Inside the carriage of our linear module, a steel cover strip passes over the slider. Two guides at the slider's ends lift it; between them it needs support along two lines, 10 mm either side of the middle plane. Please design that support.

Heights are from the module's underside. The slider's deck is flat at 65 mm and may be cut up to 2.5 mm deep along its whole length. The strip's underside forms an arch of 500 mm radius with its top at 68.8 mm, over the slider's middle. The end guides stand 41 mm either side of that middle. They go on last and close off the deck there.

The strip is 90 mm wide, 0.2 mm thick and polished. It slides at up to 0.2 m/s, dry, with a few newtons, and must not be scratched. 2,000 a year.

A polished strip running dry at a few newtons suits acetal, which slides well without grease and cannot scratch steel.

The bar's crown follows the strip's arch 0.05 mm lower, so the strip lies along its length and not on two corners. That makes it 3.8 mm proud of the deck in the middle and 2.1 mm at the ends.

No screw head may stand under the strip, so the foot is a dovetail: 7 mm wide at the bottom, 2 mm down in the deck, and about 5 mm at the deck's surface. It slides in from the slider's end, and the end guides then shut it in. The bar is 81.2 mm long, which leaves 0.4 mm at each end.

Above the deck it is 5 mm wide with 1 degree of draft. It is cored from below to walls of about 1.5 mm, so the crown does not sink as it cools.

CAD program (CadQuery, mm):

```python
"""Sliding bar."""

import math
import cadquery as cq

TOP_Z = 57
LIFT_Z, LIFT_FLAT, LIFT_END = 66.5, 45, 93  # the strip's wave inside the carriage
LIFT_ANGLE = math.degrees(2 * math.atan((LIFT_Z - TOP_Z) / (LIFT_END - LIFT_FLAT)))
LIFT_R = (LIFT_END - LIFT_FLAT) / 2 / math.sin(math.radians(LIFT_ANGLE))
CREST_R = 500  # the strip's own arch between the deflectors
CREST_ANGLE = math.degrees(math.asin(LIFT_FLAT / (CREST_R - LIFT_R)))
CREST_Z = LIFT_Z + (CREST_R - LIFT_R) * (1 - math.cos(math.radians(CREST_ANGLE)))
DECK_Z = 65
BAR_W = 7
BAR_TOP_W = 5
BAR_Z = 63
BAR_PLAY = 0.2
BAR_WALL = 1.5
DEFLECTOR_X = (41, 68)


def both_sides(half):
    return half + [(-y, z) for y, z in reversed(half)]


def bar_form(wall):
    """The sliding bar's outside, or with a wall the room under it."""
    crown = (  # the crown follows the strip's arch
        cq.Workplane("XZ")
        .center(0, CREST_Z - CREST_R)
        .circle(CREST_R - 0.05 - wall)
        .extrude(BAR_W, both=True)
    )
    return (
        cq.Workplane("XY")
        .workplane(offset=BAR_Z)
        .rect(2 * (DEFLECTOR_X[0] - 2 * BAR_PLAY - wall), BAR_TOP_W - 2 * wall)
        .extrude(CREST_Z - BAR_Z + 1, taper=1)
        .intersect(crown)
    )


# dovetail foot
foot = (
    cq.Workplane("YZ")
    .polyline(both_sides([(BAR_W / 2, BAR_Z), (BAR_TOP_W / 2 - 0.1, DECK_Z + 0.2)]))
    .close()
    .extrude(DEFLECTOR_X[0] - 2 * BAR_PLAY - 0.5, both=True)
)

result = bar_form(0).union(foot).cut(bar_form(BAR_WALL))
```
